Gaps between the links of a robot arm must be closed, so that neither fingers nor splashes get in.
- The gap is 12 mm wide, between flat faces whose outside is Ø114 or Ø116.
- In the gap lies a smooth plastic ring, Ø112.4 and 11.4 mm wide, which carries the cover.
- At three of the five places one face turns against the other, at up to 180°/s and a whole turn each way. Drag must be low.
- The cover has to come off by hand, without tools, to reach the screws under the ring.
- Outside no larger than Ø116 when fitted.
- Oil, grease and cleaning cloths; IP54.
- Five to an arm, 20,000 a year.

A closed rubber band can be stretched off by hand and has no joint to leak. NBR stands oil and grease, and at 20,000 a year it is moulded in a shut mould.

The body is 9.6 mm wide, so it stays 1.2 mm clear of each face. Only a thin lip at each edge touches the links. Over the lips the band is 13 mm wide in a 12 mm gap, so each lip is squeezed by 0.5 mm. The lips taper from 1.1 to 0.65 mm and bend easily; with grease, that keeps the drag low where a face turns.

The body's bore is Ø111.5, 0.9 mm smaller than the plastic ring, so it grips with under 1% of stretch. It is 1.55 mm thick. Moulded at Ø114.6, it grows to about Ø115.5 when fitted, within the limit.

The part in FreeCAD (millimetres):

```python
"""Wide band."""

import FreeCAD as App
import Part
from FreeCAD import Vector

BAND_WIDTH = 12
SLIDE_RING = 1.2
BAND_STRETCH, BAND_LIP = 0.45, 0.5  # as moulded, a band is too small for its slide ring and, at each lip, too wide for its gap
LIP_LENGTH, LIP_TIP = 1.2, 0.65


class Wide:
    """The clamped face of the large joints."""
    band = 57.3
    clamp = 55


def half_section(points):
    """Half section (r, z) of a round piece."""
    corners = [Vector(r, 0, z) for r, z in points]
    return Part.Face(Part.makePolygon(corners + corners[:1]))


def turned(points):
    return half_section(points).revolve(Vector(0, 0, 0), Vector(0, 0, 1), 360)


ring = Wide.clamp + SLIDE_RING
outer = Wide.band
width = BAND_WIDTH

body, tip = width / 2 - LIP_LENGTH, width / 2 + BAND_LIP
edge = [(outer, body), (ring + LIP_TIP, tip), (ring, tip), (ring, body), (ring - BAND_STRETCH, body)]

result = turned(edge + [(r, -z) for r, z in edge[::-1]])
Part.show(result)
```
